- Clamp bar across a row of ten batteries, in a cabinet with eight such rows. It presses the row inward against fixed stops and must come off from the side, one row at a time.
- Datum: the middle of the row's bay, the row's floor, and the outer plane of front post and bulkhead, 7 mm outside the battery lids.
- The bay is 666 mm long. M5 threads in post and bulkhead lie at ±341 mm, 66 mm up.
- A foam strip, 612 x 16 mm and 11 mm thick, is squeezed to 7 mm between bar and lids. Its middle lies 23 mm off the bay's, away from the row-end stop. At 25 kPa it pushes back with 245 N.
- A row-end stop clamps to the bar with an M5 stud, at +306 mm and adjustable by ±11 mm. Seen from outside, it is at -306 mm on the cabinet's other side.
- One battery lead runs along the top and needs ties about every 107 mm.
- The front end passes a notch 20 mm high; overall length up to 698 mm. The side panel's film is 21.3 mm outside the plane.
- Indoors; 4800 a year.

A bar held only at its ends has to press evenly on ten lids, so bending stiffness decides its shape. It is a channel, 30 mm high and 19 mm deep, laser-cut from 2 mm DC01, bent and powder-coated. The flat back carries the foam; the flanges point outward into free space and stop 2.3 mm short of the film.

With 245 N spread over 612 mm and screws 682 mm apart, the middle sees 245 x (682/4 - 612/8) = 23 Nm. That gives about 70 MPa beside the tie slot there, and a bow of about 1 mm against 4 mm of squeeze.

The channel is 664 mm long and fits inside the bay. Only flat ears, 18 mm high, run on over post and bulkhead, and the front one passes the notch.

A slot with 22 mm of travel takes the end stop's stud. It is repeated at the other end, and the seven tie slots are symmetrical too, so one part serves both sides.

The model, in OpenSCAD:

```openscad
// Retainer. Channel outside post and bulkhead, its flat back to the lids; its two screws draw the pad onto a row, and the row onto the centre stops.
// x = 0 is the outer plane of post and bulkhead, y = 0 the middle of the bay; z = 0 is the screws' height, 66 mm above the row's floor.

$fn = 96;

DECK_T = 2;
CLEAR_5 = 5.5;  // ISO 273 medium
BAY_YS = [64, 730];  // each side is open between post and bulkhead
BAY_Y = (BAY_YS[0] + BAY_YS[1]) / 2;
BLOCK_W = 65;
ROW_COUNT = 10;
ROW_SCATTER = 11;  // a row may be so much longer or shorter
RETAINER_L = 664;
RETAINER_H = 30;
RETAINER_D = 19;
EAR_L = 16;
EAR_H = 18;
EAR_SCREW = 9;
TIE_COUNT = 7;
TIE_PITCH = 107;
TIE_SLOT = [6, 3];
TIE_OUT = 10;
TIE_YS = [for (k = [0 : TIE_COUNT - 1]) (k - (TIE_COUNT - 1) / 2) * TIE_PITCH];
STOP_STUD = 14;
END_CUSHION = [30, 26, 4];
END_SQUEEZE = 1;  // 20 N
STOP_Y = BAY_YS[0] + ROW_COUNT * BLOCK_W + END_CUSHION[2] - END_SQUEEZE;
SIDES = [-1, 1];
eps = 0.01;

z = RETAINER_H / 2;

// The channel's outline in (x, z), moved inwards by inset; its back corners are round.
module outline(inset, depth) {
    r = 2 * DECK_T;
    hull() {
        for (s = SIDES)
            translate([r, s * (z - r)])
                circle(r - inset);
        translate([r, inset - z])
            square([depth - r, 2 * (z - inset)]);
    }
}

// The section of the folded sheet.
module bent() {
    difference() {
        outline(0, RETAINER_D);
        outline(DECK_T, RETAINER_D + 1);
    }
}

// A slot along x; length runs between the centres of its ends.
module slot(length, width) {
    hull()
        for (s = SIDES)
            translate([s * length / 2, 0])
                circle(d = width);
}

// Cuts a sketch drawn in (y, z) through the back.
module through_back() {
    translate([-eps, 0, 0])
        rotate([90, 0, 90])
            linear_extrude(DECK_T + 2 * eps)
                children();
}

difference() {
    union() {
        rotate([90, 0, 0])
            linear_extrude(RETAINER_L, center = true)
                bent();
        translate([0, -RETAINER_L / 2 - EAR_L, -EAR_H / 2])
            cube([DECK_T, RETAINER_L + 2 * EAR_L, EAR_H]);
    }

    // ear screws
    through_back()
        for (s = SIDES)
            translate([s * (RETAINER_L / 2 + EAR_SCREW), 0])
                circle(d = CLEAR_5);

    // tie slots, in the upper flange only
    for (y = TIE_YS)
        translate([TIE_OUT, y, z - DECK_T - eps])
            rotate([0, 0, 90])
                linear_extrude(DECK_T + 2 * eps)
                    slot(TIE_SLOT[0] - TIE_SLOT[1], TIE_SLOT[1]);

    // the end stop's slot, at both ends so that it serves either side
    through_back()
        for (s = SIDES)
            translate([s * (STOP_Y - STOP_STUD - BAY_Y), 0])
                slot(2 * ROW_SCATTER, CLEAR_5);
}
```
